A drone's landing leg is swung by a screw. This part runs along the screw and pushes a fork on the leg. 12,000 a year.

- Screw: steel, M5 x 0.8, greased. Datum: a point on its axis; the fork's cheeks lie to both sides, across the axis.
- Fork: each cheek spans 4.26 to 7.6 mm from the datum, with a slot 3.7 mm wide, open at the cheek's tip, that turns by 30° each way as the leg moves.
- A fixed guide, also 3.7 mm wide, starts 7.9 mm out on one side and keeps the part from turning.
- On the other side, end switches have plungers from 8.6 to 9.4 mm out; their board begins at 9.8 mm.
- Travel: 11.5 mm.
- Hard landing: 310 N along the screw, 355 N across the fork's slots, shared by both cheeks.

Two round pins suit slots that turn, so the part becomes a small barrel with a pin at each end, turned in one piece from brass bar. Brass runs well on a greased steel screw and cuts fast.

The pins are 3.5 mm, with 0.2 mm of play in the slots. They end 9.5 mm from the middle: far enough for the guide and the plungers, and 0.3 mm short of the switch board.

The barrel is 8 mm long, to fit between the cheeks, and 9 mm across. The M5 thread goes straight through its middle.

In a landing each pin takes 178 N about 1.9 mm from the barrel. That bends its root with 178 x 1.9 / 4.2 = 80 MPa, which this brass bears without yielding. The fork's open slots slide over the pins from the side. Small chamfers on the pins' ends lead either one into the guide.

The model, in CadQuery:

```python
"""Drive nut."""

import cadquery as cq

BARREL_D = 9
BARREL_HALF = 4
NUT_PIN_D = 3.5
NUT_PIN_HALF = 9.5
LEAD_D = 5

LEAD_IN = 0.3

pin = (
    cq.Workplane("XY")
    .workplane(offset=-NUT_PIN_HALF)
    .circle(NUT_PIN_D / 2)
    .extrude(2 * NUT_PIN_HALF)
    .faces("|Z")
    .edges()
    .chamfer(LEAD_IN)
)

result = (
    cq.Workplane("XY")
    .workplane(offset=-BARREL_HALF)
    .circle(BARREL_D / 2)
    .extrude(2 * BARREL_HALF)
    .union(pin)
    .cut(cq.Workplane("YZ", origin=(-5, 0, 0)).circle(LEAD_D / 2).extrude(10))
)
```
